Each belt drive of a robot turns its belt through a right angle at each of two idlers. Design the fixed axle that carries one idler on a plate; 1,200 are needed a year.

Distances run forward from the plate's front face.
- Plate: aluminium, 10 mm thick, with a 12 mm bore.
- Idler: two 6001 bearings (12 mm bore, inner ring 17.1 mm outside), their outer faces at 1.5 and 32.5 mm. The belt pulls at 17 mm.
- A guard's inner face lies at 38 mm.
- The idler must come off forwards without disturbing the plate.
- Load: 900 N of belt tension round the right angle gives 1,270 N; at peak drive force allow 2,530 N.

The hall is warm and dusty, and the drive runs three shifts.

The axle is a cantilever, and its bending is worst at the plate's face: 2,530 x 17/(3.14 x 12³/32) = 254 MPa at the peak and about 127 MPa in steady running. That calls for C45 rather than mild steel. All its features but the key's socket are round, so it is turned from bar, the socket is broached on the lathe, and it is blackened.

From the front: an 11.99 mm seat for both bearings, with a 10 mm groove for a clip that leaves 0.15 mm end play. The tip ends 2.1 mm short of the guard. A 16 mm collar, 1.5 mm thick, sets the idler's distance and touches only the bearing's inner ring.

Behind the collar, a spigot 9 mm long centres the axle in the plate. It stops 1 mm short of the plate's back, so the nut on the M10 end clamps the plate and not the spigot. A 7.8 mm relief lets the thread run out.

An axle that is round all over can't be held while the nut is tightened or undone, for the idler hides the collar. So the front end has a hexagon socket, 6 mm across flats and 5 mm deep, for a key, which goes in with the guard off. The socket is 6.93 mm across its corners, which leaves a wall of (10 - 6.93)/2 = 1.5 mm at the clip's groove.

The model, in OpenSCAD:

```openscad
// Idler axle. The origin is the idler's middle; z runs back toward the plate, whose front face is at z = 17.

$fn = 96;
eps = 0.01;

IDLER_W = 31;
BEARING_6001 = [12, 28, 8, 17.1];  // bore, outside, width, inner ring
AXLE_COLLAR = 16;
AXLE_SPIGOT = 9;
AXLE_STUD = 15;
AXLE_TIP = 2;
CLIP_10 = [10, 20, 1.2];
CLIP_PLAY = 0.15;
PLATE_Z = 17;
KEY_SOCKET = [6, 5];  // across flats, depth: a key holds the axle against its nut

fit = BEARING_6001[0] - 0.01;
half = IDLER_W / 2;
groove = CLIP_10[0];
clip = CLIP_10[2];
grip = -half - CLIP_PLAY;
neck = PLATE_Z + AXLE_SPIGOT;
tip = grip - clip - 0.05 - AXLE_TIP;
end = neck + AXLE_STUD;

axle_profile = [
    [0, tip], [fit - 1, tip], [fit, tip + 0.5], [fit, tip + AXLE_TIP],
    [groove, tip + AXLE_TIP], [groove, grip], [fit, grip], [fit, half],
    [AXLE_COLLAR, half], [AXLE_COLLAR, PLATE_Z],
    [fit, PLATE_Z], [fit, neck - 0.5], [fit - 1, neck],
    [7.8, neck], [7.8, neck + 3], [10, neck + 3],
    [10, end - 1], [8, end], [0, end]
];

// Revolves a profile of (diameter, z) about Z.
module turned(profile) {
    rotate_extrude()
        polygon([for (p = profile) [p[0] / 2, p[1]]]);
}

difference() {
    turned(axle_profile);
    translate([0, 0, tip - eps])  // on the tip's face
        cylinder(h = KEY_SOCKET[1] + eps, d = KEY_SOCKET[0] / cos(30), $fn = 6);
}
```
